- Hold for the user's thumb under a sighting compass, and the catch that keeps it shut.
- Turns on a Ø2 pin across the case; datum is the pin's centre. Flat seats, Ø5.6, face outwards 11.3 to each side. Outside this part, on each end of the pin, a spring washer presses inwards with 17 N.
- Bare thumb 21 wide. Pull of 20 N.
- Must stay where it is put.
- Shut: it swings up over a lid whose top is 19.6 above the pin and whose sides are 11.3 from the centre. A round nub on each side reaches out to 12.2, at 16.6 above the pin and 1.3 past it. The loop must snap behind the nubs and release with 3 to 15 N.
- No more than 3 above the lid.
- Rain, sweat. 200,000 a year.

The part is a hoop that must also be a spring, so it is formed from hard-drawn brass wire, which needs no coating. Sweat holds a little ammonia, which can crack brass that keeps stress from its bending, so the formed loop must be stress-relieved, for an hour at about 250 °C, which leaves it hard.

The wire is Ø2.2. At 20 N each leg takes 10 N at up to 24 mm from the corner: 240 N·mm, or 230 MPa, well inside hard-drawn brass. It lies 2.2 mm high on the lid.

The ends are flattened to 0.88 × 4.3 mm and pierced 2.1, which gives flat eyes to rub on the seats: 2 × 17 × 0.2 × 2 mm ≈ 14 N·mm, far more than the loop's weight.

Behind each eye a 20° crank sets the leg 0.5 mm outwards, to 12.9 from the centre. Its inner face is then at 11.8: 0.5 clear of the lid's side, but 0.4 inside the nub, so each leg springs over. I expect 6 to 8 N at the bow to release it, to be tested. Inside, the loop is 23.6 mm wide, and its bow is a half circle.

The model, in CadQuery:

```python
"""Thumb loop, about its pin's centre. The legs run along y, which points up when the loop is shut; the bow runs along z."""

from math import radians, tan
import cadquery as cq

HINGE_Z = 14.5
REAR_Z = 9.4
CLOSED_H = 2 * HINGE_Z
RUNNING_HOLE = 2.1
EYE_SEAT_X = 11.3
LOOP_D = 2.2
LOOP_X = 12.9
BOW_L = 24
LOOP_BEND_R = 2.5
LOOP_L = CLOSED_H + LOOP_D / 2 - REAR_Z  # folded, the bow lies on the lid
FLAT_T, FLAT_W, EYE_L, FLAT_Y, CRANK_Y, CRANK_ANGLE = 0.4 * LOOP_D, 1.96 * LOOP_D, 2, 2.5, 5.8, 20
SHANK_X = EYE_SEAT_X + LOOP_D / 2
CRANK_L = (LOOP_X - SHANK_X) / tan(radians(CRANK_ANGLE))
LOOP_LEG = [(SHANK_X, -EYE_L, 0), (SHANK_X, CRANK_Y, 0), (LOOP_X, CRANK_Y + CRANK_L, 0), (LOOP_X, LOOP_L, 0), (LOOP_X, LOOP_L, BOW_L)]

round_y = FLAT_Y + 1.2 * LOOP_D

# square-ended flat, with the crank in the round wire behind it
flat = cq.Workplane("XY", origin=(EYE_SEAT_X, -EYE_L, 0)).box(
    FLAT_T, EYE_L + FLAT_Y, FLAT_W, centered=(False, False, True)
)
neck = (
    cq.Workplane("XZ", origin=(0, FLAT_Y, 0))
    .moveTo(EYE_SEAT_X + FLAT_T / 2, 0)
    .rect(FLAT_T, FLAT_W)
    .workplane(offset=FLAT_Y - round_y)
    .moveTo(SHANK_X, 0)
    .circle(LOOP_D / 2)
    .loft()
)

# centre line of the round wire, from the neck to the middle of the bow
along_y, along_z = cq.Vector(0, 1, 0), cq.Vector(0, 0, 1)
crank_start, crank_end, corner = [cq.Vector(*p) for p in LOOP_LEG[1:-1]]
along_crank = (crank_end - crank_start).normalized()
crank_bend = LOOP_BEND_R * tan(radians(CRANK_ANGLE / 2))  # corner to tangent point

wire_start = cq.Vector(SHANK_X, round_y, 0)
bend_1 = (crank_start - along_y * crank_bend, crank_start + along_crank * crank_bend)
bend_2 = (crank_end - along_crank * crank_bend, crank_end + along_y * crank_bend)
bend_3 = (corner - along_y * LOOP_BEND_R, corner + along_z * LOOP_BEND_R)
bow = (cq.Vector(LOOP_X, LOOP_L, BOW_L - LOOP_X), cq.Vector(0, LOOP_L, BOW_L))

path = cq.Wire.assembleEdges(
    [
        cq.Edge.makeLine(wire_start, bend_1[0]),
        cq.Edge.makeTangentArc(bend_1[0], along_y, bend_1[1]),
        cq.Edge.makeLine(bend_1[1], bend_2[0]),
        cq.Edge.makeTangentArc(bend_2[0], along_crank, bend_2[1]),
        cq.Edge.makeLine(bend_2[1], bend_3[0]),
        cq.Edge.makeTangentArc(bend_3[0], along_y, bend_3[1]),
        cq.Edge.makeLine(bend_3[1], bow[0]),
        cq.Edge.makeTangentArc(bow[0], along_z, bow[1]),
    ]
)
round_wire = (
    cq.Workplane("XZ", origin=(SHANK_X, round_y, 0))
    .circle(LOOP_D / 2)
    .sweep(path)
)

running_hole = cq.Workplane("YZ").circle(RUNNING_HOLE / 2).extrude(LOOP_X, both=True)
loop = flat.union(neck).union(round_wire).mirror("YZ", union=True).cut(running_hole)

result = loop
```
